This wheel takes the torque of a servo's second-last mesh and passes it to the pinion on which it is fixed. Heights are from the pinion's shoulder, upward.

- Driving pinion: case-hardened steel, 10 teeth, module 0.4, 20°, shift +0.35, teeth from −0.4 to 2.2 mm, axis 9.0 mm away. Reduction 3.5:1, backlash 0.04 mm.
- Own pinion: hardened, with a toothed stub 6.03 mm across and 2.2 mm long above the shoulder. The wheel must not turn on it, and must run true within 0.02 mm.
- On the other side a shaft collar leaves a radius of 7.36 mm.
- The output gear turns 0.35 mm below; a fixed boss begins at 2.3 mm.
- Stall: 70 N at the teeth and 440 mN·m into the pinion, for seconds.
- Greased, 0 to 55 °C. Quantity: 50,000 a year.

The ratio fixes 35 teeth, and the shift of −0.35 gives a tip diameter of 14.52 mm, which passes the collar with 0.1 mm. The wheel uses the full 2.2 mm of the stub as its face. Tooth bending is then 70 / (2.2 × 0.4 × 0.35) = 230 MPa.

Contact is harder on it: 0.418 × √(75 × 210,000 / (2.2 × 0.53)) = 1,540 MPa at stall. Steel that is only tempered would dent, so 42CrMo4 is hardened to 45 HRC after turning, reaming and hobbing.

Hardening moves the hole, so it is ground afterwards to 6.0 mm. That restores its run-out and gives the 0.03 mm press on the stub, whose teeth grip like a knurl. The hole is plain and round, so the wheel goes on at any angle. A 0.15 mm lead-in on the shoulder side starts the press straight.

The model, in build123d:

```python
"""Third wheel."""

import math
from build123d import *

UP = (Align.CENTER, Align.CENTER, Align.MIN)
MESHES = {"motor": (0.3, 9, 47, 0.4), "first": (0.3, 11, 49, 0.35), "second": (0.4, 10, 35, 0.35), "third": (0.4, 14, 39, 0.45)}
PRESSURE_ANGLE = 20
BACKLASH = {"motor": 0.05, "first": 0.05, "second": 0.04, "third": 0.04}  # of each mesh; it comes off the wheel's teeth
WHEEL_D = {"first": 14.46, "second": 15.09, "third": 14.52, "output": 15.9}
WHEELS = {name: dict(module=MESHES[by][0], teeth=MESHES[by][2], shift=-MESHES[by][3], backlash=BACKLASH[by])
          for name, by in (("first", "motor"), ("second", "first"), ("third", "second"), ("output", "third"))}
WHEEL_HOLE = {"first": 3.5, "second": 4.2, "third": 6.0}
HOLE_LEAD = 0.15
FACE = {"first": 1.0, "second": 1.8, "third": 2.2, "output": 3.8}


def polar(radius, angle):
    return radius * math.cos(angle), radius * math.sin(angle)


def toothed(outside, module, teeth, shift, backlash):
    """An involute outline with a tooth on +x."""
    alpha, pitch_r = math.radians(PRESSURE_ANGLE), module * teeth / 2
    base, tip, root = pitch_r * math.cos(alpha), outside / 2, pitch_r - module * (1.25 - shift)
    thickness = module * (math.pi / 2 + 2 * shift * math.tan(alpha)) - backlash

    def half_angle(radius):
        roll = math.acos(min(base / radius, 1))
        return thickness / (2 * pitch_r) + math.tan(alpha) - alpha - math.tan(roll) + roll

    foot, step = base if base > root + 0.03 else root, 2 * math.pi / teeth
    flank = [(r, half_angle(r)) for r in (foot + share * (tip - foot) for share in (0, 0.12, 0.35, 0.68, 1))]
    edges = []
    for middle in (k * step for k in range(teeth)):
        rising, falling = ([polar(r, middle + side * a) for r, a in flank] for side in (-1, 1))
        before, after, following = (polar(root, middle + a) for a in (-flank[0][1], flank[0][1], step - flank[0][1]))
        arcs = [rising[:3], rising[2:], (rising[-1], polar(tip, middle), falling[-1]), falling[2:], falling[:3], (after, polar(root, middle + step / 2), following)]
        edges += [Edge.make_three_point_arc(*arc) for arc in arcs]
        if foot > root:
            edges += [Edge.make_line(before, rising[0]), Edge.make_line(falling[0], after)]
    face = Face(Wire(edges))
    return face if face.normal_at().Z > 0 else -face


name = "third"
seat_up = False

with BuildPart() as wheel:
    extrude(toothed(WHEEL_D[name], **WHEELS[name]), FACE[name])
    Cylinder(WHEEL_HOLE[name] / 2, FACE[name], align=UP, mode=Mode.SUBTRACT)
    chamfer(wheel.edges(Select.LAST).filter_by(GeomType.CIRCLE).sort_by(Axis.Z)[-1 if seat_up else 0], HOLE_LEAD)

result = wheel.part
```
